A microscope's lamp pillar tilts back 30 degrees on a 10 mm steel pin fixed in its lugs, and at each end of the pin a bearing is needed that also sets the hinge's friction, 800 a year in all. From the pillar's middle plane, the lug ends at 25.4 mm, a wave washer 20 mm across works between it and the bearing's face at 26 mm, and the pin ends at 35 mm; the surrounding eye is threaded M22 × 1 from 26 to 41.5 mm, where a 24 mm recess takes a flat cover. Fitters set the friction from outside with a hand tool, and the two bearings share up to about 1,450 N when the pillar is pushed against its back stop (43 N × 175 mm / 5.2 mm), at 5 to 40 °C.

Friction is set by how far the washer is squeezed, so the bearing itself is a screw. With a 1 mm pitch, a tenth of a turn moves its face by 0.1 mm. The washer and the pin rub on the bush whenever the pillar tilts and could turn it, so its thread gets thread locker, which sets once the friction is right.

The bush is 15 mm long in 15.5 mm of thread. Its outer end stays 0.5 mm below the recess, and the cover lies flat. A slot 3 mm wide and 2 mm deep across that end takes the tool; its floor, at 39 mm, is 4 mm beyond the end of the pin. The inner face is 21 mm across inside its chamfer, and so supports the whole 20 mm washer.

The bore is 10.05 mm, which gives the pin 0.05 mm of play. The pin reaches 35 − 26 = 9 mm into it, so half the load gives 725 N / (10 × 9 mm²) = 8 MPa, which brass can carry at this slow, occasional movement.

Free-cutting brass runs well against a steel pin. The bush is turned, threaded and reamed, then slotted.

The part in CadQuery (millimetres):

```python
"""Hinge bush."""

import cadquery as cq

PLAY = 0.05
HINGE_GAP = 26
HINGE_BUSH = 41

result = (
    cq.Workplane("XY", origin=(0, 0, HINGE_GAP))
    .circle(22 / 2)
    .extrude(HINGE_BUSH - HINGE_GAP)
    .faces("<Z or >Z")
    .edges()
    .chamfer(0.5)
    .faces(">Z")
    .workplane()
    .hole(10 + PLAY)
    .faces(">Z")
    .workplane()
    .rect(24, 3)
    .cutBlind(-2)
)
```
